Design the fixed base of a three-axis test table; we build 30 a year for dry laboratories. Heights are from the base's underside.

- Three M16 levelling feet at radius 237, 120° apart, and three M12 floor anchors between them.
- Bearing sleeve: 200 diameter, hanging from a 236 flange that seats at height 164, with eight M8 screws at radius 109.
- Top ring: 324 outside, at height 184, eight M5 at radius 153.
- Motor can with its head plate: 280 diameter, between heights 42 and 113, fitted from below with 7 mm cables beside it.
- Connector box: its back is hollowed to a 364 cylinder, centred at height 56, with four M4 at ±81 across and ±21 up. Its four 28.5 holes sit at ±20 and ±60.
- Flat bottom cover, six M5 at radius 180.
- Site earth: an M6 stud on bare metal under the flange, at radius 215, opposite the connector box.

It carries 2 kN from above, and 340 N m of tipping when anchored.

The base must hold the bearing seat still and leave a wide way in from below. Grey iron suits that: it is stiff, damps well and casts with one core. Thirty a year justify a pattern but no costlier tooling.

The drum is 364 outside with 12 mm walls. Its 340 opening passes the 280 can and leaves 30 mm beside it for cables. Under the sleeve's seat the deck is 28 thick, enough for M8 threads 17.5 deep, and its 200 bore centres the sleeve.

The flange is 520 across and 20 thick. A third of the load and of the 70 kg that the base weighs with its fixed parts (the casting alone weighs 41), with the tipping moment, put 900 + 340,000 / 356 = 1,860 N on one foot, 55 mm out from the drum; on a 100 mm strip that makes 1,860 × 55 / 6,667 = 15 MPa. A 150 × 30 window opens behind all four connectors. The box's screw holes start on 8 mm spot faces, so the drill does not wander on the curved drum.

The part in CadQuery (millimetres):

```python
"""Base. z = 0 is the floor; the base's underside, from which the brief measures heights, is at z = 80."""

import math
import cadquery as cq

PITCH = {5: 0.8, 6: 1.0, 8: 1.25}
CORE = {5: 4.2, 6: 5.0, 8: 6.8}

LEAD_IN = 0.5
EDGE = 1
DRAFT = 1
TAPER = math.tan(math.radians(DRAFT))
STOCK = 3  # machining stock on the castings
FLANGE_D, FLANGE_Z, FLANGE_T = 520, 80, 20
FLANGE_TOP = FLANGE_Z + FLANGE_T
DRUM_D, NECK_D, CONE_Z, BASE_TOP = 364, 324, 173, 264
CONE_TOP = CONE_Z + (DRUM_D - NECK_D) / 2
DRUM_WALL, DECK_Z, DECK_BOSS_D, DECK_BOSS_Z, CAST_FILLET = 12, 246, 256, 216, 5
RING_T = 12
RING_TOP = BASE_TOP + RING_T
FOOT_R = 237
ANCHOR_D = 14  # with its payload balanced the table stands free on its feet; the holes take the M12 anchors that it needs to run one out of balance
FOOT_M = 16
BOTTOM_T = 3
BOX_Y = 205
BOX_Z = 136
WINDOW = (150, 30)  # through the drum behind the box
BOX_SCREW_M, BOX_SCREW_X, BOX_SCREW_Y = 4, 81, 21
BOX_BACK = BOX_Y - math.sqrt((DRUM_D / 2) ** 2 - BOX_SCREW_X**2)  # depth of the box at its screws
BOX_SPOT_D, BOX_SPOT_DEEP = 8, 2.5  # spot faces in the drum, under the box, on which the tap drills start square
STUD_LOCK_WASHER, STUD_WASHER = (6.4, 11, 0.7), (6.4, 12, 1.6)
RETAINER_FACE = -10
AZIMUTH_SLEEVE = 200
AZIMUTH_SEAT = (236, 12, 22)  # the sleeve's flange: diameter, from, to
AZIMUTH_Z = RING_TOP + RETAINER_FACE
SEAT_ROOM = 2


def tap(places, m, length, grip):
    """Tapped holes, down from the workplane at each place, for screws whose heads sit at grip above it."""
    tapped = length - grip + 2 * PITCH[m]
    drilled = tapped + 2 * PITCH[m]
    core = CORE[m]
    tool = (
        cq.Workplane("XZ")
        .polyline([(0, 0), (m / 2, 0), (m / 2, -tapped), (core / 2, -tapped), (core / 2, -drilled), (0, -drilled - 0.18 * core)])
        .close()
        .revolve(360, (0, 0, 0), (0, 1, 0))
        .val()
    )
    return places.eachpoint(lambda spot: tool.moved(spot), useLocalCoordinates=True)


def base_room():
    """The cored inside of the base, with its window."""
    low, high, deck = DRUM_D - 2 * DRUM_WALL, NECK_D - 2 * DRUM_WALL, DECK_Z - CONE_TOP
    half = (
        cq.Sketch()
        .polygon([
            (0, FLANGE_Z - STOCK),
            (low / 2, FLANGE_Z - STOCK),
            (low / 2 - (CONE_Z - FLANGE_Z) * TAPER, CONE_Z - CAST_FILLET),
            (high / 2, CONE_TOP - 2 * CAST_FILLET + 3),
            (high / 2 - deck * TAPER, DECK_Z),
            (DECK_BOSS_D / 2 + (DECK_Z - DECK_BOSS_Z) * TAPER, DECK_Z),
            (DECK_BOSS_D / 2, DECK_BOSS_Z),
            (0, DECK_BOSS_Z),
            (0, FLANGE_Z - STOCK),
        ])
        .vertices(cq.selectors.BoxSelector((1, FLANGE_Z, -1), (DRUM_D / 2, BASE_TOP, 1)))
        .fillet(CAST_FILLET)
    )
    room = cq.Workplane("XZ").placeSketch(half).revolve(360, (0, 0, 0), (0, 1, 0))
    window = (
        cq.Workplane("XZ", origin=(0, -BOX_Y, BOX_Z))
        .slot2D(*WINDOW)
        .extrude(NECK_D / 2 - DRUM_WALL - BOX_Y - 10)
    )
    return room.union(window)


seat = AZIMUTH_Z - AZIMUTH_SEAT[2]
seat_r = (AZIMUTH_SEAT[0] + SEAT_ROOM) / 2
base = (
    cq.Workplane("XZ")
    .polyline([
        (AZIMUTH_SLEEVE / 2, FLANGE_Z),
        (FLANGE_D / 2 - EDGE, FLANGE_Z),
        (FLANGE_D / 2, FLANGE_Z + EDGE),
        (FLANGE_D / 2, FLANGE_TOP - EDGE),
        (FLANGE_D / 2 - EDGE, FLANGE_TOP),
        (DRUM_D / 2, FLANGE_TOP),
        (DRUM_D / 2, CONE_Z),
        (NECK_D / 2, CONE_TOP),
        (NECK_D / 2, BASE_TOP),
        (seat_r, BASE_TOP),
        (seat_r, seat),
        (AZIMUTH_SLEEVE / 2 + LEAD_IN, seat),
        (AZIMUTH_SLEEVE / 2, seat - LEAD_IN),
    ])
    .close()
    .revolve(360, (0, 0, 0), (0, 1, 0))
    .cut(base_room())
)

# feet and anchors
flange = cq.Workplane("XY", origin=(0, 0, FLANGE_Z))
base = base.cut(flange.polarArray(FOOT_R, 60, 360, 3).circle(FOOT_M / 2).extrude(FLANGE_T))
base = base.cut(flange.polarArray(FOOT_R, 0, 360, 3).circle(ANCHOR_D / 2).extrude(FLANGE_T))

# ring, bottom plate, earth stud and azimuth sleeve
top = cq.Workplane("XY", origin=(0, 0, BASE_TOP))
underside = cq.Workplane(cq.Plane((0, 0, FLANGE_Z), (1, 0, 0), (0, 0, -1)))
sleeve_seat = cq.Workplane("XY", origin=(0, 0, seat))
base = base.cut(tap(top.polarArray(153, 0, 360, 8), 5, 16, 6.5))
base = base.cut(tap(underside.polarArray(180, 0, 360, 6), 5, 12, BOTTOM_T))
base = base.cut(tap(underside.pushPoints([(0, -215)]), 6, 12, STUD_LOCK_WASHER[2] + STUD_WASHER[2]))  # on bare metal under the flange, for the site's 6 mm2 earth
base = base.cut(tap(sleeve_seat.polarArray(109, 22.5, 360, 8), 8, 25, 10))

# box screws, from the floor of their spot faces
spot_floor = cq.Workplane("XZ", origin=(0, BOX_BACK - BOX_Y + BOX_SPOT_DEEP, BOX_Z))
box_places = (2 * BOX_SCREW_X, 2 * BOX_SCREW_Y, 2, 2)
base = base.cut(spot_floor.rarray(*box_places).circle(BOX_SPOT_D / 2).extrude(2 * BOX_SPOT_DEEP))
base = base.cut(spot_floor.rarray(*box_places).circle(BOX_SCREW_M / 2).extrude(BOX_SPOT_DEEP - DRUM_WALL - 6))

result = base
```
